Two parallel links in each leg of a steam-driven walking toy keep its foot at the right angle.
- 1,600 are needed a year.
- Each joins two parallel pivots 23 mm apart, measured from the first as datum.
- Both pivots are fixed bushes with Ø3.94 spigots, 1.2 mm long between their end faces. The link must turn freely on both.
- It pushes and pulls with up to 6 N.
- It works in oil, hot condensate and dust.

A link with a pivot at each end carries only push and pull, so a flat strip is enough. It is laser-cut from 1 mm stainless 304: thin enough to keep 0.2 mm of end play on a 1.2 mm spigot, and safe from rust in condensate. At this number a stamping tool would not pay.

Both eyes are reamed to Ø4.0 after cutting, because a laser-cut edge is too rough and tapered to run on. They have 0.06 mm of play on the spigots. The ends are 3 mm rounds, which leave 1 mm of metal round each eye.

Hollow arcs of 45 mm radius draw the middle in to 3.2 mm. The eyes remain the weakest section, with 2 mm² across both sides: 6/2 = 3 MPa, against 6/3.2 = 1.9 MPa at the waist.

The model, in CadQuery:

```python
"""Straight link."""

from math import sqrt
import cadquery as cq

SHEET = 1
STRAIGHT_L = 23
EYE_R, EYE_D = 3, 4
WAIST_ARC = -45  # hollow radii are negative

# The waist arcs are centred at mid-length, this far to either side of the link
reach = EYE_R - WAIST_ARC
arc_y = sqrt(reach ** 2 - (STRAIGHT_L / 2) ** 2)
waist = arc_y + WAIST_ARC

# Where a waist arc touches the first eye
x, y = STRAIGHT_L / 2 * EYE_R / reach, arc_y * EYE_R / reach

result = (
    cq.Workplane("XY")
    .moveTo(x, -y)
    .threePointArc((STRAIGHT_L / 2, -waist), (STRAIGHT_L - x, -y))
    .threePointArc((STRAIGHT_L + EYE_R, 0), (STRAIGHT_L - x, y))
    .threePointArc((STRAIGHT_L / 2, waist), (x, y))
    .threePointArc((-EYE_R, 0), (x, -y))
    .close()
    .extrude(SHEET)
    .cut(
        cq.Workplane("XY")
        .pushPoints([(0, 0), (STRAIGHT_L, 0)])
        .circle(EYE_D / 2)
        .extrude(SHEET)
    )
)
```
